This is the load surface of a shelf-stocking robot, and also the cover over its electronics.

Datum: the robot's centre at the frame's top; x forward, y left.

- Rests on rails 20 mm wide at y = ±265, x = -240 and x = -500.
- M4 threads at x = -440 and -110 on both side rails, and at x = 110 and 180 on the right one only.
- Ahead, another plate begins at x = 205. A fixed mast plate fills the corner beyond x = 86, y = 80.
- Light panels 5 mm thick stand outside the frame, their faces at y = ±290 and x = -531, their tops 2 mm below the frame's top; cover the 10 mm gaps behind the side ones.
- Below, the rear left wheel's suspension ends in two screw heads at (-457, 145) and (-293, 145), 2.5 mm under the frame's top.
- A 2.5 kg pump bolts on from below with M5 screws at (146, 39) and (146, -71).
- A 390 x 410 mm carton of 20 kg stands centred at (-222, -62), on a 1 mm bonded mat.
- Lifts off for service. 20 a year.

A single flat plate lifts off in one go, with the pump on it. It is 4 mm 5052, laser cut, 724 × 576 mm, with the corner cut out 1 mm clear of the mast plate, so the mast never has to come down.

Ignoring the rail under the carton, a 390 mm wide strip spanning 510 mm under 200 N bears 15 MPa and sags about 3 mm. The rail at x = -240 runs under the carton and cuts that further. From there to the rear rail the plate spans only 240 mm: even with all 200 N on a line midway, 410 mm long like the carton, it sags 0.4 mm, and so clears the suspension's screw heads 2.5 mm below.

The plate overhangs the side rails by 13 mm, over the gaps behind the side panels, and the rear rail by 10 mm. The six M4 holes are countersunk, so heads don't catch a sliding carton. Two 5.5 mm holes take the pump's screws.

The model, in CadQuery:

```python
"""Deck."""

import cadquery as cq

CLEAR = {2.5: 2.9, 3: 3.4, 4: 4.5, 5: 5.5, 6: 6.6, 8: 9, 12: 12.5}
SUNK_HEAD, SUNK_BELOW = 2.24, 0.2  # ISO 10642 head in thread diameters, and how far it lies under the face
FRAME_WIDTH = 550
RAIL_WIDTH = 20
SIDE_RAIL_AT = (FRAME_WIDTH - RAIL_WIDTH) / 2
DECK = 4
DECK_BACK = -520
DECK_FRONT = 204
DECK_WIDTH = 576
DECK_SCREWS_AT = (-440, -110, 110, 180)
MAST_PLATE_FROM, DECK_GAP = (86, 80), 1  # the corner round the mast stays when the deck is lifted
PUMP_AT = (146, -16)
PUMP_SCREWS = 55


def span(size, middle=0):
    return middle - size / 2, middle + size / 2


def deck_screws():
    return [(x, y) for x in DECK_SCREWS_AT for y in span(2 * SIDE_RAIL_AT)]


def pump_screws():
    return [(PUMP_AT[0], y) for y in span(2 * PUMP_SCREWS, PUMP_AT[1])]


def by_mast(place):
    return place[0] > MAST_PLATE_FROM[0] and place[1] > MAST_PLATE_FROM[1]


def make_deck():
    mast_corner = (
        cq.Workplane("XY", origin=(MAST_PLATE_FROM[0] - DECK_GAP, MAST_PLATE_FROM[1] - DECK_GAP, 0))
        .rect(DECK_WIDTH, DECK_WIDTH, centered=False)
        .extrude(DECK)
        .edges("|Z")
        .fillet(4)
    )
    return (
        cq.Workplane("XY")
        .center((DECK_BACK + DECK_FRONT) / 2, 0)
        .rect(DECK_FRONT - DECK_BACK, DECK_WIDTH)
        .extrude(DECK)
        .edges("|Z")
        .fillet(3)
        .cut(mast_corner)
        .faces(">Z")
        .workplane(origin=(0, 0, DECK))
        .pushPoints(pump_screws())
        .hole(CLEAR[5])
        .faces(">Z")
        .workplane(origin=(0, 0, DECK))
        .pushPoints([p for p in deck_screws() if not by_mast(p)])
        .cskHole(CLEAR[4], round(SUNK_HEAD * 4 + 2 * SUNK_BELOW, 1), 90)
    )


result = make_deck()
```
